The foot of a robot arm is closed from below by this part, which also holds the elbow gland of an 11 mm supply cable; 1,000 are needed a year. Taking the foot's axis as datum, with X towards the cable notch and heights from the stand, it seats upward in a 146 mm bore against a ledge at 43 mm, which has four M4 threads on a 136 mm circle at 45° to X and, inside radius 64.5 mm, a rubber gasket standing 0.2 mm proud. The gland's M20 × 1.5 neck stands at X = −6 mm, is 9 mm long, takes a 4 mm nut and has a flat 9 mm from its axis, facing away from the notch; its body hangs 36.5 mm below the part, which must also resist the cable's tug, keep out splashes and offer an M4 earth point inside the gasket.

Everything here happens in one plane, so a flat disc of 5052-H32, laser cut, does the job without tooling.

I make it 3 mm thick. The gland's 9 mm neck then passes plate and nut with 2 mm to spare, and the gland's body ends 3.5 mm above the stand. A thicker plate would eat into both.

The disc is 145.4 mm across, which leaves 0.3 mm all round in the foot's bore. Four 4.5 mm holes meet the foot's threads, and the rim bears on the ledge, so the ledge and not the screw torque sets the gasket's squeeze.

The gland's hole is 20.4 mm with a flat 9.1 mm from its centre. That flat keeps the elbow pointing at the notch when the nut is tightened or the cable is pulled. The M4 earth hole sits 42 mm to the side of the foot's axis, clear of both nut and gasket. It is 4.5 mm wide too, because a 4 mm hole would leave a screw of up to 3.98 mm only 0.02 mm, which is finer than a laser cuts; a lock nut underneath holds the earth screw.

CAD program (CadQuery, mm):

```python
"""Gland plate. Closes the foot from below and carries the cable's gland. Z = 0 is its underside, 40 mm above the stand."""

import cadquery as cq

CLEARANCE = {2.5: 2.9, 3: 3.4, 4: 4.5, 5: 5.5}
FOOT_BORE = 73
GLAND_PLATE, GLAND_SCREW_R, GLAND_THREAD, EARTH_AT = 3, 68, 20, (0, 42)
GLAND_X = -6
GLAND_FLAT = 9

gland_hole = (
    cq.Workplane("XY")
    .center(GLAND_X, 0)
    .circle(GLAND_THREAD / 2 + 0.2)
    .extrude(GLAND_PLATE)
    .cut(  # the flat keeps the gland facing the notch
        cq.Workplane("XY")
        .center(GLAND_X - GLAND_FLAT - 0.1 - 1, 0)
        .rect(2, GLAND_THREAD)
        .extrude(GLAND_PLATE)
    )
)

plate = (
    cq.Workplane("XY")
    .circle(FOOT_BORE - 0.3)
    .polarArray(GLAND_SCREW_R, 45, 360, 4)
    .circle(CLEARANCE[4] / 2)
    .pushPoints([EARTH_AT])  # clears the earth screw, which a lock nut holds from below
    .circle(CLEARANCE[4] / 2)
    .extrude(GLAND_PLATE)
    .cut(gland_hole)
)

result = plate
```
